The removable body of a robot is bolted to its frame at four low points, and at each of them a short arm has to reach out from the frame. Measured from the robot's middle plane, the frame's 40 mm square cross tube ends at 472 mm and the body's wall begins at 503.5; a bracket on the body rests level with the tube's underside and takes an M8 screw from below at 486 mm. The body's holes may be out by 3 mm in any direction. Each point carries up to 2 kN in a bump, spray and salt reach it, and 600 are needed a year.

The bracket rests at the height of the tube's underside, so a flat plate welded under the tube offers the right seat without a bend. It is laser cut from 8 mm S355. Against spray and salt it is painted with the frame after welding, and the open edges of the lap are then sealed.

The plate runs from 420 to 500 mm. That gives 52 mm of lap for welds along the tube, and leaves 3.5 mm to the body's wall. It is 40 mm wide, like the tube.

In a bump the body bears down through its wall, 31.5 mm beyond the tube's end: 2 kN x 31.5 mm = 63 N m. On a section of 40 x 8 mm that is 148 MPa, under half of the steel's yield of 355, which leaves room for a hard knock.

The hole is 14 mm for an M8 screw, so the body can shift 3 mm each way before it is tightened; a large washer covers it. Still 7 mm of metal remains outside the hole. The corners are rounded to 5 mm.

CAD program (FreeCAD, mm):

```python
"""Outrigger. Lies under the end of the cross tube and carries the body's bracket. The screw's axis passes through the origin, y runs outward, and z = 0 is the tube's underside."""

import FreeCAD as App
import Part
from FreeCAD import Vector

TUBE = 40
LUG_Y = 486
LUG_HOLE = 14
OUTRIGGER_Y = (420, 500)
OUTRIGGER_T = 8

outrigger = Part.makeBox(
    TUBE,
    OUTRIGGER_Y[1] - OUTRIGGER_Y[0],
    OUTRIGGER_T,
    Vector(-TUBE / 2, OUTRIGGER_Y[0] - LUG_Y, -OUTRIGGER_T),
)
upright = [e for e in outrigger.Edges if e.BoundBox.ZLength > OUTRIGGER_T / 2]
outrigger = outrigger.makeFillet(5, upright)
outrigger = outrigger.cut(Part.makeCylinder(LUG_HOLE / 2, OUTRIGGER_T, Vector(0, 0, -OUTRIGGER_T)))

result = outrigger
Part.show(result)
```
